- Tool holders stand in a sheet steel tray at the front of a milling machine. Their ground tapers must not touch the steel.
- Datum: the middle of the tray top's rear edge. The top is 213 mm deep, 705 mm wide at the rear and 493 mm at the front. It slopes 9 degrees down to the operator.
- The tray has nine 71 mm holes: at 62 mm from the rear edge, x 0, ±104 and ±208; at 152 mm, x ±52 and ±156.
- Holders (CAT50) hang taper down by their flange, 98.4 mm across. Under the flange they are 69.85 mm for 3.2 mm, then taper at 7:24.
- Load: up to 10 kg in each place, set down by hand.
- Coolant and oil drip off the tools.
- One per machine, 40 a year.

The seat lifts the holders so far that only the slim part of each taper passes the steel. PVC is softer than a ground taper and stands coolant and oil. At 40 a year it is routed from 20 mm sheet, with no mould.

At 20 mm below the flange the taper has shrunk to 69.85 - 16.8 x 7 / 24 = 65 mm. That leaves 3 mm all round in a 71 mm tray hole, and 5.5 mm in the 76 mm one asked for below. The seat's own holes are 71 mm and guide the holder with 0.6 mm of play, so it cannot swing over to the steel or slide down the slope.

On its way in, though, a taper can still touch the steel of a 71 mm tray hole. Its side leans atan(7 / 48) = 8.3 degrees, but a holder lowered plumb stands 9 degrees askew in the sloping hole, so on the downhill side it meets the steel's edge before the seat's. The tray's designer is therefore asked to open the tray's holes from 71 to 76 mm; the steel then stands 2.5 mm back behind the seat all round, and 28 mm of it are left between holes. The seat's own holes stay at 71 mm, to guide the holder.

Round each hole lies a collar of 110 mm, which carries the whole flange. The holes are 104 mm apart, so the collars run into each other and one piece serves all nine. It is glued down, with no screws for a taper to hit. The outline stays 6 mm inside the tray's front edge, and the notches between collars are rounded.

The part in CadQuery (millimetres):

```python
"""Tray seat."""

import math
import cadquery as cq

TRAY_ROWS, TRAY_PITCH, TRAY_HOLE, TRAY_SEAT_D, TRAY_SEAT_T = {-152: 4, -62: 5}, 104, 71, 110, 20  # rows: {y: holes}, for CAT50 tapers


def pair(half, middle=0):
    return (middle - half, middle + half)


def spaced(first, last, count):
    return [first + (last - first) * k / (count - 1) for k in range(count)]


TRAY_SPOTS = [(x, y, 0) for y, holes in TRAY_ROWS.items() for x in spaced(*pair((holes - 1) * TRAY_PITCH / 2), holes)]

rows = [[p[:2] for p in TRAY_SPOTS if p[1] == y] for y in TRAY_ROWS]
collars = (
    cq.Sketch()
    .polygon([rows[0][0], rows[0][-1], rows[1][-1], rows[1][0], rows[0][0]])
    .push(TRAY_SPOTS)
    .circle(TRAY_SEAT_D / 2)
    .reset()
    .clean()
    .vertices()
    .filter(lambda v: sum(math.dist(v.toTuple(), p) < TRAY_SEAT_D / 2 + 0.1 for p in TRAY_SPOTS) > 1)
    .fillet(8)
    .reset()
    .push(TRAY_SPOTS)
    .circle(TRAY_HOLE / 2, mode="s")  # the seat's own holes; the tray's are to be 76
    .reset()
)
seat = cq.Workplane("XY").placeSketch(collars).extrude(TRAY_SEAT_T)

result = seat
```
